This is the round wall of a rinse basket for small metal parts. Datum: the basket's axis and the underside of its rim; z down, in mm.

A flat rim ring, inner radius 219 and outer 250, is welded on at z 0, and a floor disc of 489 diameter at z 322. Three hoops, 30 wide, go round the wall with an inner radius of 243, starting at z 22, 158 and 292. Four upright bars, 22 wide, are welded across the hoops at 7° and every 90° from there.

The basket carries 23 kg of wet parts, none smaller than 5 mm. Lifted out full, it could hold 59 litres for a moment, and the wall should let out about half of that flow. Hands and parts rub along it. 300 a year.

Hoops and bars stiffen the wall, so it can be 1 mm sheet. 304 stands the rinse water and welds to the rest. A flat strip is laser cut with its slots, rolled to an outer radius of 243 mm and closed with one weld.

The 644 slots are 2 mm wide, so a 5 mm part cannot enter, and 44 mm long. They open 644 × 88 mm² = 567 cm². They stand in four rows between the hoops, with 5 to 6 mm of plain steel above and below. Every second degree has a slot, which leaves about 6.5 mm between them. Strips behind the upright bars stay plain, because slots there would be covered. The three places at and beside the seam, at 180°, stay plain too, for its weld.

Even with the parts and all the water, about 800 N hangs on the wall. Through a row of slots some 1,200 mm² remain, which makes 0.7 MPa. Polishing removes the burrs, since the ring is too large to tumble.

CAD program (build123d, mm):

```python
"""Basket shell."""

from build123d import *

def up(x=0, y=0, z=0):
    return Plane((x, y, z), (1, 0, 0), (0, 0, 1))


def polygon(points):
    """A face through points (x, y), or (x, y, r) for a rounded corner."""
    face = Face(Wire.make_polygon([p[:2] for p in points]))
    for x, y, r in (p for p in points if len(p) > 2):
        face = face.fillet_2d(r, [face.vertices().sort_by_distance((x, y, 0))[0]])
    return face


def spun(points, on=Plane.XY):
    """A profile (radius, height) turned about the normal of a plane."""
    return Solid.revolve(Plane.XZ * polygon(points), 360, Axis.Z).moved(on.location)


def sleeve(bore, d, z0, z1, on=Plane.XY):
    return spun([(bore / 2, z0), (d / 2, z0), (d / 2, z1), (bore / 2, z1)], on)


def brick(x0, x1, y0, y1, z0, z1):
    return Solid.make_box(x1 - x0, y1 - y0, z1 - z0, up(x0, y0, z0))


BASKET_R, BASKET_H, BASKET_T = 243, 322, 1
HOOP_W = 30
HOOP_Z = (22, 158, BASKET_H - 30)
SEAM = 0.5
RIB_ANGLE = 7
WALL_SLOT_W, WALL_SLOT_L, WALL_SLOT_STEP, WALL_WEB = 2, 44, 2, 6  # the step in degrees
WALL_SLOT_ANGLES = [a for a in range(2 * WALL_SLOT_STEP - 180, 180 - WALL_SLOT_STEP, WALL_SLOT_STEP) if abs((a - RIB_ANGLE + 45) % 90 - 45) > 4]
WALL_SLOT_Z = [(above + HOOP_W + below + side * (WALL_SLOT_L + WALL_WEB)) / 2 for above, below in zip(HOOP_Z, HOOP_Z[1:]) for side in (-1, 1)]


def rolled(inner_r, t, width):
    """A strip rolled to a ring; the seam lies on -x."""
    with BuildPart() as ring:
        add(sleeve(2 * inner_r, 2 * (inner_r + t), 0, width))
        add(brick(-inner_r - 2 * t, 0, -SEAM / 2, SEAM / 2, 0, width), mode=Mode.SUBTRACT)
    return ring.part


slot = brick(BASKET_R - 3 * BASKET_T, BASKET_R + BASKET_T, -WALL_SLOT_W / 2, WALL_SLOT_W / 2, -WALL_SLOT_L / 2, WALL_SLOT_L / 2)
with BuildPart() as shell:
    add(rolled(BASKET_R - BASKET_T, BASKET_T, BASKET_H))
    add([slot.moved(Pos(0, 0, z) * Rot(0, 0, a)) for a in WALL_SLOT_ANGLES for z in WALL_SLOT_Z], mode=Mode.SUBTRACT)

result = shell.part
```
